Three of these pins hold a gripper on a robot tool changer, so 3,000 are needed a year. Heights are from the gripper-side plate's face. In that plate, each pin has an 8 mm seat, 3.5 mm deep, beside an aluminium wall 0.7 to 1 mm thick, and an M4 x 12 screw from behind reaches 10.5 mm past the seat's floor. On coupling, the pin drops through an 8 mm entry in a steel lock plate, whose 5.9 mm slot then slides round it. The pin must catch the plate's far side, 2.93 mm out, with up to 200 N. Beyond 3.01 mm it enters a 7.5 mm bore, 15 mm deep, which takes side loads with about 0.05 mm of play. Plastic air spigots reach 6.3 mm past the datum, and the pins must arrive before them. A hand offers the tool up to 1 mm off centre.

The lock plate slides under load on the back of the head, so the pin is 42CrMo4: turned, hardened, ground from foot to head, and nickel plated.

The head is 7.45 mm wide, for the bore's 0.05 mm of play. The neck is 5.5 mm, which clears the slot by 0.2 mm each side and leaves the head about 0.7 mm of grip on both edges. With the M4 thread inside, the neck still has π/4 × (5.5² − 4²) = 11 mm², so 200 N gives 18 MPa.

The pin stands 9.6 mm out, 3.3 mm further than the spigots, so it finds its hole first. Its last 2.5 mm tapers to 5.5 mm, which accepts a 1 mm error at the 8 mm entry.

The foot is 7.98 mm, a slip fit that puts no strain on the thin wall; the screw clamps it to the seat's floor. The thread runs right through the pin, so the 12 mm screw can't bottom.

CAD program (CadQuery, mm):

```python
"""Locking pin."""

import cadquery as cq

EDGE = 0.3
M4 = 4
BODY_H = 15
PIN_BORE_D = 7.5
HUB_SEAT_DEPTH = 3.2
HUB_Z = BODY_H - HUB_SEAT_DEPTH
PLATE_T = 2.8
CLAMP_LIFT = 0.08  # of the locked plate off the body: the reserve for tolerances and wear
OVERLOAD_GAP = 0.03  # a load that overcomes the spring brings the plate this much further, against the flange
PLATE_TRAVEL = CLAMP_LIFT + OVERLOAD_GAP
DISC_FLANGE = 1.4
JOURNAL_H = HUB_SEAT_DEPTH + PLATE_T + PLATE_TRAVEL
DISC_H = JOURNAL_H + DISC_FLANGE
SEAT_Z = HUB_Z + DISC_H
RECESS_DEPTH = 1.3
TOOL_FACE_Z = SEAT_Z - RECESS_DEPTH  # coupled, the face round the recess stands clear of the lock plate
PIN_H, PIN_TIP_D, PIN_TAPER = 9.6, 5.5, 2.5
PIN_HEAD_D = PIN_BORE_D - 0.05
PIN_NECK_D, PIN_HEEL = 5.5, 0.1
PIN_NECK_H = TOOL_FACE_Z - BODY_H - CLAMP_LIFT  # the heads of a seated tool stand proud of the body by the lift
PIN_SEAT_D = 8
PIN_SEAT_DEPTH, PIN_FOOT_D = 3.5, PIN_SEAT_D - 0.02
PIN_WAIST = [(PIN_FOOT_D / 2, -EDGE), (PIN_FOOT_D / 2 - EDGE, 0), (PIN_NECK_D / 2, 0), (PIN_NECK_D / 2, PIN_NECK_H),
             (PIN_HEAD_D / 2 - PIN_HEEL, PIN_NECK_H), (PIN_HEAD_D / 2, PIN_NECK_H + EDGE)]


pin = (
    cq.Workplane("XZ")
    .polyline([(0, -PIN_SEAT_DEPTH), (PIN_FOOT_D / 2 - EDGE, -PIN_SEAT_DEPTH), (PIN_FOOT_D / 2, EDGE - PIN_SEAT_DEPTH), *PIN_WAIST,
               (PIN_HEAD_D / 2, PIN_H - PIN_TAPER), (PIN_TIP_D / 2, PIN_H), (0, PIN_H)])
    .close()
    .revolve(360, (0, 0, 0), (0, 1, 0))
    .faces(">Z").workplane(origin=(0, 0, PIN_H))
    .cskHole(M4, M4 + 2 * EDGE, 90)
)

result = pin
```
